Needed: a beam that crosses the top yoke of a transformer core, from one clamp to the other, and holds the yoke down through a rubber pad. Each core has two.

- Clamps: flat tops, taken as height 0, from 123 to 183 mm to each side of the core's middle plane. Each has a hole for an M12 bolt at 150 mm.
- Yoke between them: stepped, 70 mm wide at height 20, 118 wide at 10 and 150 wide at 0.
- Movement: the clamps sink as the coils' paper dries and settles. Keep 10 mm between beam and yoke at first.
- Pad: 60 x 40 mm, 12 mm thick, squeezed to 10 on the yoke's highest step.
- Load: a jolt that throws the 290 kg yoke upward with its own weight, 1.4 kN a beam.
- The core has its only earth elsewhere.
- Hot mineral oil, up to 100 °C.
- 400 a year.

If the beam sat on the yoke, the clamps could not follow the shrinking coils, and the coils would come loose. So its notches run 10 mm clear of the steps: 30, 20 and 10 mm deep, and 114, 162 and 194 mm wide. Only the rubber pad touches the yoke, and it gives as the beam comes down.

Densified wood keeps the yoke insulated from the clamps. The beam is sawn from plank, notched and drilled.

It is 65 mm high and 60 wide, which leaves 35 mm of wood over the deepest notch. There the jolt bends it with 1400 × 300/4 = 105,000 N mm. Over a modulus of 60 × 35²/6 = 12,250 mm³ that is 8.6 MPa, little for this wood.

The length of 376 mm covers both clamp tops and 5 mm beyond. Two 13.5 mm holes take the M12 bolts, whose heads lie in recesses 34 mm wide and 16 deep; 13 mm of wood remains beside each.

CAD program (FreeCAD, mm):

```python
"""Yoke beam, drawn upside down: z = 0 is its top, and its notched side, at z = 65, lies on the clamps."""

import FreeCAD as App
import Part
from FreeCAD import Vector

SKID_H = 80
PAN_T = 6
FLOOR_Z = SKID_H + PAN_T
PACKETS = ((240, 70), (220, 118), (200, 150), (170, 182), (140, 206), (110, 224), (70, 240))  # strip width, stack over it
YOKE_H, STACK = PACKETS[0][0], PACKETS[-1][1]
WINDOW_H = 760
CORE_Z = 135
YOKE_PITCH = WINDOW_H + YOKE_H
CORE_MID = CORE_Z + YOKE_H + WINDOW_H / 2
LINER_T = 3
CLAMP_H = 160
CLAMP_W = 60
CLAMP_OUT = 20
FLANGE_Y = 150
CLAMP_PITCH = YOKE_PITCH + 2 * CLAMP_OUT
LOW_CLAMP_Z = CORE_MID - CLAMP_PITCH / 2
CLAMP_Y = STACK / 2 + LINER_T
SHIM_T = 4
FOOT_Z = FLOOR_Z + SHIM_T
FOOT_H = LOW_CLAMP_Z - CLAMP_H / 2 - FOOT_Z
YOKE_GAP = 10
BEAM_W = 60
BEAM_HOLE = 13.5
BEAM_SINK_D = 34
BEAM_SINK = 16


def row(count, pitch):
    """Evenly spaced places about zero."""
    return [(k - (count - 1) / 2) * pitch for k in range(count)]


def beam_steps(gap):
    """Width and depth of the notches for the packets that stand beyond the clamps, or within a gap of them."""
    steps = [(stack + 4 + 4 * gap, (width - CLAMP_H) / 2 - CLAMP_OUT + gap) for width, stack in PACKETS]
    return [(across, depth) for across, depth in steps if depth > 0]


def cross_beam(width, y0, y1, gap=0):
    """Crosses a yoke with its stepped notch, and is bolted to both clamps."""
    beam = Part.makeBox(width, y1 - y0, FOOT_H, Vector(-width / 2, y0, 0))
    for across, depth in beam_steps(gap):
        beam = beam.cut(Part.makeBox(width, across, depth, Vector(-width / 2, -across / 2, FOOT_H - depth)))
    for y in row(2, 2 * FLANGE_Y):
        beam = beam.cut(Part.makeCylinder(BEAM_HOLE / 2, FOOT_H, Vector(0, y, 0)))
        beam = beam.cut(Part.makeCylinder(BEAM_SINK_D / 2, BEAM_SINK, Vector(0, y, 0)))
    return beam.removeSplitter()


result = cross_beam(BEAM_W, *row(2, 2 * (CLAMP_Y + CLAMP_W + 5)), YOKE_GAP)
Part.show(result)
```
